- Turntable and single arm of a tracking camera. Datum: pan axis, z = 0 at the pan rotor's top face, x toward the arm; mm.
- Pan rotor: Ø25.2, pilot Ø10 × 0.9, three M1.4 screws on Ø18.
- Surrounding well: Ø37.6, mouth at z 0.2, floor at −4.6. A 46° stop block at the front, outside R16.2, tops out at −3.3; travel ±150°.
- Tilt axis: along x at z 24.9. Stator face at x 16.2: pilot Ø11.8, three M1.4 on Ø14.4, a 1 mm pin. Its rotor is Ø18.3; a 200° slot in the rim, 3.3 to 4.1 from that face, needs a stop for ±90°.
- Head: collar Ø21 ends at x 11.65; sweep R18.8.
- Also carried: front light strip 25 × 1.3 at z 1.95, lamp board with its top at z 0.95, ring cover with its top at −1.9, hub cap Ø19.3 × 0.6, channel cover 7.3 wide and 1 thick, leads from hub to turntable.
- 50 N on the head at x −4.3; 0.5 N·m on each stop.
- 200,000 yearly.

Turntable, arm and hub are one A380 die casting, so no joint lies between the two motor seats. The walls are about 1.1 mm. Three slides form the hub and channel, the hub's outer end and the light slot. Both motor seats are cast with 0.3 mm of stock and milled, because they set the axes.

The turntable is 36.8 mm across, 0.4 mm clear of its well, and the arm's outer face continues that cylinder. The arm is 11.2 mm wide with an open channel of 6.4 mm, so leads are laid in, not threaded. A push on the lens face twists this open section: 50 N × 20 mm with 2.4 mm legs gives some 45 MPa of shear.

Both stops are cast in. A 14° lug under the skirt overlaps the block by 0.9 mm and takes 28 N. A 20° key in the hub takes 57 N from the rotor's slot.

CAD program (CadQuery, mm):

```python
"""Arm. Here z = 0 lies 24.5 mm below the brief's datum, so the pan rotor's top face is at z = 24.5; x and y are the brief's."""

import math
import cadquery as cq

DRAFT, SKIN_DRAFT, CAST_R = 1.0, 0.5, 0.5
WALL = 1.1
STOCK = 0.3
LEAD_IN = 0.3
M14_D, M14_PITCH = 1.4, 0.3
CLEAR_M14 = 1.6
BOSS_W = 3.0
TAP_DEPTH = 2.7
LIGHT_TAP_DEPTH = 1.9
BOARD_T = 0.8
PAN_SEAT_Z = 14.8
LUG_ANGLE = 14
LUG_Z = 20.3
TABLE_D, TABLE_Z = 36.8, 28.6
SLOT, SLOT_Z, SLOT_BACK_Y = (25, 1.3), 26.45, -11.45
ARM_W, ARM_X, ROOT_R, NECK_R = 11.2, 11.9, 2.0, 2.2
FLARE_R, FLARE_SWEEP_R, FLARE_Z = 6.5, 16, 41.1
TILT_Z = 49.4
HUB_D = 21.0
HUB_X = 20.1
CAP_D, CAP_T, HUB_BEVEL = 19.4, 0.6, 0.2
SKIRT_Z, TABLE_T, TABLE_COVER_T = 21.6, 1.5, 1.0
TABLE_SCREW_R, TABLE_SCREW_ANGLES = 14.3, (90, 202, 338)
TILT_SEAT_X, WEB_X, HUB_BORE_D, HUB_PAD_D = 16.2, 17.6, 18.9, 16.2
CHANNEL_W, CHANNEL_L, CHANNEL_Z, CHANNEL_LID_W, CHANNEL_LID_T = 6.4, 13, 30.2, 7.4, 1.0
DECK_HOLE, DECK_HOLE_X, WEB_WINDOW_W = (3.1, 5.0, 0.8), 14.75, 5.0
KEY_R = 8.25
KEY_ANGLE = 20
KEY_H = 3.9
LIGHT_Z = 24.65
LIGHT_SCREWS = [(-9.2, -9.8), (9.2, -9.8)]
HUB_L = 0.9
DISC_GAP = 0.2
DISC_T = 1.25
MOTOR_SCREW_ANGLES = (30, 150, 270)
PIN_HOLE_D = 1.1

PAN_TUBE_Z, PAN_FLANGE_T, PAN_HUB_D, PAN_DISC_SCREW_R = 7.45, 0.8, 10, 9
TILT_PILOT_D, TILT_SEAT_SCREW_R, TILT_PIN_R = 11.8, 7.2, 7.2

CHANNEL_FLOOR_X = WEB_X - WALL
CEILING_Z = TABLE_Z - TABLE_T
ROTOR_Z = PAN_SEAT_Z + PAN_TUBE_Z + PAN_FLANGE_T + DISC_GAP + DISC_T
TILT_FRAME = cq.Plane(origin=(TILT_SEAT_X, 0, TILT_Z), xDir=(0, 1, 0), normal=(-1, 0, 0))
HUB_CAP_FRAME = cq.Plane(origin=(HUB_X - CAP_T, 0, TILT_Z), xDir=(0, 0, -1), normal=(1, 0, 0))


def slope(length, angle):
    return length * math.tan(math.radians(angle))


def polar(r, angle):
    return r * math.cos(math.radians(angle)), r * math.sin(math.radians(angle))


def section(points):
    """A round piece from half its section, in (radius, z)."""
    return cq.Workplane("XZ").polyline(points).close().revolve(360, (0, 0, 0), (0, 1, 0))


def sector(workplane, inner_r, outer_r, middle, angle, grow=0):
    """The outline of a ring's sector, with all its sides moved out by grow."""
    inner_r, outer_r = inner_r - grow, outer_r + grow
    inner_half = angle / 2 + math.degrees(math.asin(grow / inner_r))
    outer_half = angle / 2 + math.degrees(math.asin(grow / outer_r))
    return (
        workplane.moveTo(*polar(outer_r, middle - outer_half))
        .threePointArc(polar(outer_r, middle), polar(outer_r, middle + outer_half))
        .lineTo(*polar(inner_r, middle + inner_half))
        .threePointArc(polar(inner_r, middle), polar(inner_r, middle - inner_half))
        .close()
    )


def boss(at, heading, tie, z, width=BOSS_W):
    """A screw boss from its end face up, drawn out by tie toward the wall that carries it."""
    dx, dy = polar(tie / 2, heading)
    height = TABLE_Z - z
    grow = 2 * slope(height, DRAFT)
    return (
        cq.Workplane("XY", origin=(at[0] + dx, at[1] + dy, z))
        .slot2D(tie + width, width, heading)
        .workplane(offset=height)
        .slot2D(tie + width + grow, width + grow, heading)
        .loft()
    )


def tapped(points, z, depth=TAP_DEPTH):
    """Blind tapped holes up from z, with their run-out."""
    core_r, floor = (M14_D - M14_PITCH) / 2, depth + 1.6 * M14_PITCH
    return (
        cq.Workplane("XY", origin=(0, 0, z))
        .pushPoints(points).circle(M14_D / 2).extrude(depth)
        .pushPoints(points).circle(core_r).extrude(floor)
    )


def screw_circle(r):
    return [polar(r, angle) for angle in MOTOR_SCREW_ANGLES]


def bore(r, depth):
    """A bore down from z = 0, with its lead-in."""
    return section([(0, 0), (0, -depth), (r, -depth), (r, -LEAD_IN), (r + LEAD_IN, 0)])


def seat_holes(thickness):
    """Pilot bore, screw holes and pin hole in the wall that carries a stator seat."""
    screws = cq.Workplane("XY").pushPoints(screw_circle(TILT_SEAT_SCREW_R)).circle(CLEAR_M14 / 2).extrude(-thickness)
    pin = bore(PIN_HOLE_D / 2, thickness).translate((TILT_PIN_R, 0, 0))
    return bore(TILT_PILOT_D / 2, thickness).union(screws).union(pin)


def arm_envelope():
    """The turntable's cylinder, which runs up the arm's outer face and flares out to the hub's rim."""
    height = FLARE_Z + 2 * (FLARE_SWEEP_R + FLARE_R) - SKIRT_Z
    skin = cq.Solid.makeCone(TABLE_D / 2, TABLE_D / 2 - slope(height, SKIN_DRAFT), height, cq.Vector(0, 0, SKIRT_Z), cq.Vector(0, 0, 1))
    flare = (
        cq.Workplane(cq.Plane(origin=(0, 0, FLARE_Z + FLARE_SWEEP_R), xDir=(0, 0, 1), normal=(1, 0, 0)))
        .circle(FLARE_SWEEP_R)
        .extrude(2 * HUB_X)
    )
    return (
        cq.Workplane(obj=skin)
        .rotate((0, 0, 0), (0, 0, 1), 180)
        .union(flare)
        .edges("%BSPLINE")
        .fillet(FLARE_R)
    )


def light_slot():
    return cq.Workplane("XZ", origin=(0, SLOT_BACK_Y, SLOT_Z)).slot2D(*SLOT).extrude(TABLE_D + SLOT_BACK_Y)


def table_room():
    """The hollow under the turntable, round its bosses."""
    inner_r = TABLE_D / 2 - WALL
    room = section([(0, SKIRT_Z), (inner_r, SKIRT_Z), (inner_r - 0.1, CEILING_Z), (0, CEILING_Z)])
    feet = [(polar(PAN_DISC_SCREW_R, angle + 180), angle, PAN_DISC_SCREW_R - PAN_HUB_D / 2 - BOSS_W / 2 + 0.5, ROTOR_Z - STOCK) for angle in MOTOR_SCREW_ANGLES]
    feet += [(polar(TABLE_SCREW_R, angle), angle, 4, SKIRT_Z + TABLE_COVER_T) for angle in TABLE_SCREW_ANGLES]
    for at, heading, tie, z in feet:
        room = room.cut(boss(at, heading, tie, z))
    for x, y in LIGHT_SCREWS:
        room = room.cut(cq.Solid.makeCone(BOSS_W / 2, BOSS_W / 2 + 0.1, BOSS_W, cq.Vector(x, y, LIGHT_Z + BOARD_T - STOCK), cq.Vector(0, 0, 1)))
    return room.union(deck_hole())


def deck_hole():
    """The cables' way from the turntable up into the arm."""
    length, width, corner_r = DECK_HOLE
    return (
        cq.Workplane("XY", origin=(DECK_HOLE_X, 0, CEILING_Z))
        .rect(length, width)
        .extrude(CHANNEL_Z - CEILING_Z)
        .edges("|Z")
        .fillet(corner_r)
    )


def arm_side(workplane, inset):
    """The hub's disc on the arm's stem, with rounded necks, all moved in by inset."""
    hub_r, half_w, neck_r = HUB_D / 2 - inset, ARM_W / 2 - inset, NECK_R + inset
    neck_x = half_w + neck_r
    drop = math.sqrt((hub_r + neck_r) ** 2 - neck_x ** 2)
    share = hub_r / (hub_r + neck_r)
    touch_x, touch_z = neck_x * share, TILT_Z - drop * share
    return (
        workplane.moveTo(-half_w, CEILING_Z + inset)
        .lineTo(half_w, CEILING_Z + inset)
        .lineTo(half_w, TILT_Z - drop)
        .tangentArcPoint((touch_x, touch_z), relative=False)
        .threePointArc((0, TILT_Z + hub_r), (-touch_x, touch_z))
        .tangentArcPoint((-half_w, TILT_Z - drop), relative=False)
        .close()
    )


def arm_casting():
    floor_x = CHANNEL_FLOOR_X
    side = arm_side(cq.Workplane("YZ", origin=(ARM_X, 0, 0)), 0).workplane(offset=HUB_X - ARM_X)
    arm = arm_side(side, slope(HUB_X - ARM_X, SKIN_DRAFT)).loft()
    table = cq.Workplane("XY", origin=(0, 0, SKIRT_Z)).box(3 * HUB_X, 3 * HUB_X, TABLE_Z - SKIRT_Z, centered=(True, True, False))
    roots = cq.selectors.BoxSelector((ARM_X + 1, -ARM_W, TABLE_Z - 0.01), (HUB_X - 1, ARM_W, TABLE_Z + 0.01))
    arm = arm.union(table).edges(roots).fillet(ROOT_R)
    arm = arm.intersect(arm_envelope()).cut(table_room()).cut(light_slot())

    # The pan stop: this lug of the skirt meets the ends of a block in the base
    lug = sector(cq.Workplane("XY", origin=(0, 0, LUG_Z)), TABLE_D / 2 - WALL, TABLE_D / 2, 90, LUG_ANGLE).extrude(SKIRT_Z - LUG_Z)
    arm = arm.union(lug)

    # The hub: motor room, web with its pad, and cable room
    bore_r, pad_r, core_r = HUB_BORE_D / 2, HUB_PAD_D / 2, TILT_PILOT_D / 2 - STOCK
    hub = [(0, ARM_X), (bore_r, ARM_X), (bore_r - 0.1, floor_x), (pad_r, floor_x), (pad_r, TILT_SEAT_X - STOCK), (core_r, TILT_SEAT_X - STOCK), (core_r, WEB_X),
           (bore_r - 0.2, WEB_X), (bore_r - 0.1, HUB_X), (0, HUB_X)]
    arm = arm.cut(
        cq.Workplane("XY", origin=(0, 0, TILT_Z))
        .polyline([(x, r) for r, x in hub])
        .close()
        .revolve(360, (0, 0, 0), (1, 0, 0))
    )

    # The tilt stop: the ends of the slot in the rotor's yoke meet this key
    key = sector(cq.Workplane(TILT_FRAME).workplane(offset=-WALL), KEY_R, bore_r + 0.1, 180, KEY_ANGLE, slope(KEY_H + WALL, DRAFT))
    key = sector(key.workplane(offset=KEY_H + WALL), KEY_R, bore_r + 0.1, 180, KEY_ANGLE).loft()
    arm = arm.union(key)

    # Cable channel, the ledge for its cover, and the window in the web
    depth = floor_x - ARM_X
    inner_face = cq.Workplane("YZ", origin=(ARM_X, 0, CHANNEL_Z + CHANNEL_L / 2))
    mouth = cq.Sketch().rect(CHANNEL_W, CHANNEL_L).vertices().fillet(CAST_R).reset()
    floor = cq.Sketch().rect(CHANNEL_W - 2 * slope(depth, 2 * DRAFT), CHANNEL_L).vertices().fillet(CAST_R).reset()
    channel = inner_face.placeSketch(mouth, floor.moved(cq.Location(cq.Vector(0, 0, depth)))).loft()
    ledge = (
        cq.Workplane("YZ", origin=(ARM_X, 0, CHANNEL_Z + CHANNEL_L / 2))
        .rect(CHANNEL_LID_W, CHANNEL_L)
        .extrude(CHANNEL_LID_T)
        .edges("|X")
        .fillet(2 * CAST_R)
    )
    window_l = bore_r - 0.45
    window = cq.Workplane("YZ", origin=(ARM_X, 0, TILT_Z - window_l / 2)).rect(WEB_WINDOW_W, window_l).extrude(WEB_X - ARM_X)
    return arm.cut(channel).cut(ledge).cut(window)


def rotor_screws():
    return [(-x, -y) for x, y in screw_circle(PAN_DISC_SCREW_R)]


def table_screws():
    return [polar(TABLE_SCREW_R, angle) for angle in TABLE_SCREW_ANGLES]


def hub_bevel():
    """The cutter's path round the hub's end, from the cap's seat."""
    inner_r, reach = hub_end_r() - HUB_BEVEL, 0.6
    return section([(inner_r - 0.1, CAP_T + 0.1), (inner_r + reach, CAP_T - reach), (inner_r + 2 * reach + 0.1, CAP_T + 0.1)])


def hub_end_r():
    return HUB_D / 2 - slope(HUB_X - ARM_X, SKIN_DRAFT)


arm = arm_casting()

rotor_face = cq.Workplane("XY", origin=(0, 0, ROTOR_Z)).circle(PAN_DISC_SCREW_R + 2).extrude(-1)
rotor_hub = bore(PAN_HUB_D / 2, HUB_L + LEAD_IN).rotate((0, 0, 0), (1, 0, 0), 180).translate((0, 0, ROTOR_Z))
arm = arm.cut(rotor_face).cut(rotor_hub)
arm = arm.cut(tapped(rotor_screws(), ROTOR_Z)).cut(tapped(table_screws(), SKIRT_Z + TABLE_COVER_T))

light_faces = cq.Workplane("XY", origin=(0, 0, LIGHT_Z + BOARD_T)).pushPoints(LIGHT_SCREWS).circle(BOSS_W / 2 + 0.5).extrude(-1)
arm = arm.cut(light_faces).cut(tapped(LIGHT_SCREWS, LIGHT_Z + BOARD_T, LIGHT_TAP_DEPTH))

tilt_seat = cq.Workplane(TILT_FRAME).circle(HUB_PAD_D / 2 + 0.05).extrude(1)
arm = arm.cut(tilt_seat).cut(seat_holes(WEB_X - TILT_SEAT_X).val().moved(cq.Location(TILT_FRAME)))

cap_seat = cq.Workplane(HUB_CAP_FRAME).circle(CAP_D / 2).extrude(1)
arm = arm.cut(cap_seat).cut(hub_bevel().val().moved(cq.Location(HUB_CAP_FRAME)))

result = arm
```
